Landing gear for one side of a 140 g toy quadcopter; the other side uses the same part, turned round. Datum: body centre, on the flat underside of the arms; x sideways, y forward, mm.

- Holes for locating pegs, 2.6 across and 4 deep: (32, ±35.5).
- Pilot holes for 1.7 × 6 screws: (32, ±28).
- The floor lies 73 below the datum.
- A camera may hang under the belly, between the two skids.
- Track between the two sides: at least 100.
- A level drop from 0.5 m brings 0.35 J to each side, without lasting damage.
- The customer must be able to change it with a screwdriver.
- 200,000 a year.

A landing is an energy problem, so I want a long, soft path between floor and body. One loop of polypropylene does it: a slightly arched rail that touches the floor near its two ends and curves up there into two legs.

The legs splay from x = 32 at the feet to 55 at the rail. That gives a 110 mm track and lets them bend outward. Bending is greatest at the top, so the oval section grows from 4.5 × 2.4 mm at the rail to 6.6 × 3.1 at the foot.

Each foot is a 2.2 mm pad with a 2.4 mm peg for position and a hole for one screw. A toe reaches 8 mm outward under the arm and gives the foot a longer lever against the landing's moment, which eases the pull on the screw.

It is moulded on its side, parted along the splay, with slides for the screw holes. I expect no set from 0.8 m, still to be tested.

CAD program (build123d, mm):

```python
"""Skid. Heights count from the plane on which the body's shells part, 9 mm above the brief's datum."""

import math
from functools import cache
from build123d import *

PARTING = 82  # above the floor
DRAFT = 1.0
DEPTH = 9
SHELL_CLEAR = 2.0
RAIL_X, RAIL_SECTION = 55, (4.5, 2.4)
LEG_SECTION, FOOT_WIDE, HEEL, TOE = (6.6, 3.1), 5.6, 3.6, 8  # at the foot
FOOT_X, FOOT_Y, FOOT_SCREW_Y, FOOT_THICK, FOOT_BOSS, PEG_D = 32, 35.5, 28, 2.2, -5, 2.4
SKID_PATH = [(0, 5.2), (16, 4.1), (32, 1.6), (42, 1.22), (49.5, 2.9), (52.3, 9), (49.6, 22), (43.2, 44), (37.2, 63)]  # y, height over the floor


def both(x, y):
    return [(x, y), (x, -y)]


def post(d, z0, z1, draft=DRAFT):
    """A boss or pin, d across at z0, that narrows toward z1."""
    r0, r1 = d / 2, d / 2 - abs(z1 - z0) * math.tan(math.radians(draft))
    base = Plane((0, 0, z0), x_dir=(1, 0, 0), z_dir=(0, 0, z1 - z0))
    return Solid.make_cone(r0, r1, abs(z1 - z0), base) if draft else Solid.make_cylinder(r0, abs(z1 - z0), base)


def pad(x, y, z0, z1, draft=DRAFT, r=0):
    """A rib or pocket, x by y at z0 with corners of radius r, that narrows toward z1."""
    with BuildPart() as part:
        with BuildSketch(Plane.XY.offset(z0)):
            RectangleRounded(x, y, r) if r else Rectangle(x, y)
        extrude(amount=abs(z1 - z0), dir=(0, 0, math.copysign(1, z1 - z0)), taper=draft)
    return part.part


def put(shape, places, mode=Mode.ADD):
    """Adds or cuts a feature at each of the places."""
    add([shape.moved(p if isinstance(p, Location) else Location(p)) for p in places], mode=mode)


def blend(a, b, reach):
    """The higher of two surfaces, with a fillet where they meet."""
    return max(a, b) + max(reach - abs(a - b), 0) ** 2 / (4 * reach)


def skid_x(z):
    """The legs splay from the feet out to the rail."""
    t = (z + DEPTH + 7) / (DEPTH + 7 - PARTING + 12)
    return FOOT_X + (RAIL_X - FOOT_X) * (1 - blend(1 - blend(t, 0, 0.09), 0, 0.09))


def skid_oval(z):
    """The section grows from the rail to the foot."""
    share = min(max((z + PARTING - 10) / (PARTING - 10 - DEPTH), 0), 1)
    wide, high = ((rail + (leg - rail) * share) / 2 for rail, leg in zip(RAIL_SECTION, LEG_SECTION))
    return Wire([Edge.make_spline([(way * wide, 0), (0, way * high), (-way * wide, 0)], [(0, 2 * way * high), (0, -2 * way * high)], parameters=[0, 0.85, 1.7], scale=False) for way in (1, -1)])


@cache
def make_skid():
    half = [(y, z - PARTING) for y, z in SKID_PATH] + [(FOOT_Y, -DEPTH - FOOT_THICK / 2)]
    path = Edge.make_spline([(0, -y, z) for y, z in half[:0:-1]] + [(0, y, z) for y, z in half], tangents=[(0, 0, -1), (0, 0, 1)])
    places = [(path @ (k / 64), path % (k / 64)) for k in range(65)]
    with BuildPart() as skid:
        add(Solid.make_loft([Plane((skid_x(p.Z), p.Y, p.Z), x_dir=(1, 0, 0), z_dir=way) * skid_oval(p.Z) for p, way in places]))
        with BuildSketch(Plane.XY.offset(-DEPTH)):  # feet and pegs
            with Locations(*both(FOOT_X, (FOOT_Y + FOOT_SCREW_Y) / 2)):
                SlotCenterToCenter(FOOT_Y - FOOT_SCREW_Y, FOOT_WIDE, rotation=90)
            with Locations(*both(FOOT_X, FOOT_SCREW_Y)):
                Circle(SHELL_CLEAR / 2, mode=Mode.SUBTRACT)
        extrude(amount=-FOOT_THICK)
        for reach in (-HEEL, TOE):  # the toe takes the moment of a landing
            put(pad(FOOT_THICK - 0.02, 4, 0, reach, 0.7), [Pos(*p, -DEPTH - FOOT_THICK / 2) * Rot(0, 90, 0) for p in both(FOOT_X, FOOT_Y)])
        put(post(PEG_D, -DEPTH, FOOT_BOSS - 0.3, 0.7), both(FOOT_X, FOOT_Y))
    return skid.part


result = make_skid()
```
